The DC choke of a 75 kW motor drive smooths 160 A, and 240 A for 60 s, with 300 Hz ripple from the rectifier, and hangs in a damp air duct. Its magnetic path consists of two equal halves, which are the part to design, so that 4,000 are needed a year. They enter from both ends into two cast coils of 16 turns each, 82 mm long, with bores of 40.8 x 56 mm and axes 80 mm apart, and meet at 3 mm spacers in the middle of both coils; measured from there, M6 bolts that clamp each half to its bracket pass 61.5 mm outward and 35 mm to either side of the centre line.

Each half is a U, so that two of the same part close the path once the coils are on. Its 40 x 54 mm legs fill the coils' bores with room to slide. They are 40 mm long, which with the 3 mm gap leaves 83 mm between the yokes for coils of 82 mm.

With 32 turns and 6 mm of gap in all, 160 A gives 1.26e-6 x 32 x 160 / 0.006 = 1.1 T. The 60 s overload reaches 1.6 T, where the steel begins to saturate, and I accept that. The yoke is as wide as the legs, since it carries the same flux.

The 7 mm bolt holes lie in the yoke behind the legs. There only 25/40 of the flux crosses, while 33 of 40 mm of steel remain, so they do not choke it.

Ripple would drive eddy currents through solid steel. The core is therefore 108 sheets of 0.5 mm, some 430,000 a year, which pays for a stamping die that also interlocks them. Varnish protects the stack from damp.

The part in OpenSCAD (millimetres):

```openscad
// Choke core.

$fn = 96;

LEG = 40;
STACK = 54;
CORE_GAP = 3;
YOKE_X = CORE_GAP / 2 + 1.5 * LEG;
CORE_BOLT = 35;
CORE_BOLT_HOLE = 7;

function pair(offset) = [-offset, offset];

// A rectangle between two pairs of limits.
module patch(us, vs) {
    translate([us[0], vs[0]])
        square([us[1] - us[0], vs[1] - vs[0]]);
}

// One U of laminations; the origin lies in the middle of the gap
module core() {
    linear_extrude(height = STACK, center = true)
        difference() {
            patch([CORE_GAP / 2, YOKE_X + LEG / 2], pair(1.5 * LEG));
            patch([0, YOKE_X - LEG / 2], pair(LEG / 2));
            for (y = pair(CORE_BOLT))
                translate([YOKE_X, y])
                    circle(d = CORE_BOLT_HOLE);
        }
}

core();
```
